Outer cover of a centrifuge's lid: what the user sees, pushes and wipes. Datum: underside of the lid's steel plate, x from its centreline, y rearwards.

- Plate: x = ±230, y = −246 to 242, with a rim 25 mm high. The cover goes over it and hides its edge. Cooling air must enter between them.
- Fixing screws come up from below, 4.2 mm tapping: at (±210, −197) from a face 6.5 mm high, and at (±215, 228) from one 7.5 mm high. About 9 mm of each is free to grip.
- An air duct inside reaches 22.5 mm high.
- A round window, 39.8 mm with a 52 mm flange, is bonded from inside at (0, 13). Its flange seats 41.5 mm high.
- Room: 490 mm wide, 520 mm long, 55 mm high.
- Hand push of 100 N at the front edge.
- Cleaned with detergent and 70% ethanol; 2,000 a year.

A large, visible cover with bosses and a window seat suits injection moulding at 2,000 a year. I use PC-ABS V0 with a 3.5 mm wall; its resistance to repeated ethanol wiping has to be tested.

The cover is 470 × 498 mm, with sides drafted 1.5°. It leaves 1.5 mm round the plate at the bottom and about 0.8 mm at the top of the rim, which is the air inlet.

The edge of the lid is 33 mm high, enough to clear the duct by 7 mm. Only the window needs more height, so a 12 mm crown rises in the middle and puts its seat at 41.5 mm. The crown also stiffens the top. It is level over the middle 318 mm or so, so liquid spilt there stays until it is wiped off.

Four bosses reach down to the screw faces. They are 8.4 mm at the tip and cored to within 1 mm of the ceiling, which limits sink marks on the outside.

The model, in build123d:

```python
"""Lid shell."""

from math import radians, tan
from build123d import *

WIDTH = 470
AXIS_Y = 13
TAP_HOLE = 3.4
LID_FRONT = -251
LID_REAR = 247
LID_H = 33
LID_CROWN = 12
SHELL_T = 3.5
LINER_T = 2.5
GLASS_D = 40
STRIKER_Y = -197
STRIKER_T = 4
PLATE_T = 5
SHELL_SCREWS = [(s * x, y, z) for s in (-1, 1) for x, y, z in ((210, STRIKER_Y, LINER_T + STRIKER_T), (215, 228, LINER_T + PLATE_T))]
DRAFT = 1.5
LOW = (Align.CENTER, Align.CENTER, Align.MIN)


def holes(plane, points, d, depth=6):
    with Locations(plane), Locations(*points):
        Cylinder(d / 2, 2 * depth, mode=Mode.SUBTRACT)


def bosses(plane, places, d, pilot):
    """Cored screw bosses under plane; places: (x, y, length, depth of the hole)."""
    for x, y, length, depth in places:
        with Locations(plane * Pos(x, y, -length)):
            Cone(d / 2, d / 2 + length * tan(radians(0.6)), length, align=LOW)
            Cone(pilot / 2, pilot / 2 - depth * tan(radians(0.5)), depth, align=LOW, mode=Mode.SUBTRACT)


def shell_body(inset=0):
    """The lid's outside, or with an inset the room in it."""
    middle, top = (LID_FRONT + LID_REAR) / 2, LID_H - inset
    with BuildPart() as body:
        with BuildSketch(), Locations((0, middle)):
            RectangleRounded(WIDTH - 2 * inset, LID_REAR - LID_FRONT - 2 * inset, 12 - inset)
        extrude(amount=top, taper=DRAFT)
        fillet(body.edges().group_by(Axis.Z)[-1], 8 - inset)
        with Locations((0, AXIS_Y, top)):
            Cone(205 - inset / 4, 165 - inset / 4, LID_CROWN, align=LOW)
        fillet(body.edges().group_by(Axis.Z)[-1], 40 - inset)
    return body.part


ceiling = LID_H - SHELL_T
with BuildPart() as shell:
    add(shell_body())
    add(shell_body(SHELL_T), mode=Mode.SUBTRACT)
    bosses(Plane.XY.offset(ceiling), [(x, y, ceiling - z, ceiling - z - 1) for x, y, z in SHELL_SCREWS], 8.4, TAP_HOLE + 0.1)
    holes(Plane.XY.offset(LID_H + LID_CROWN), [(0, AXIS_Y)], GLASS_D + 0.2)

result = shell.part
```
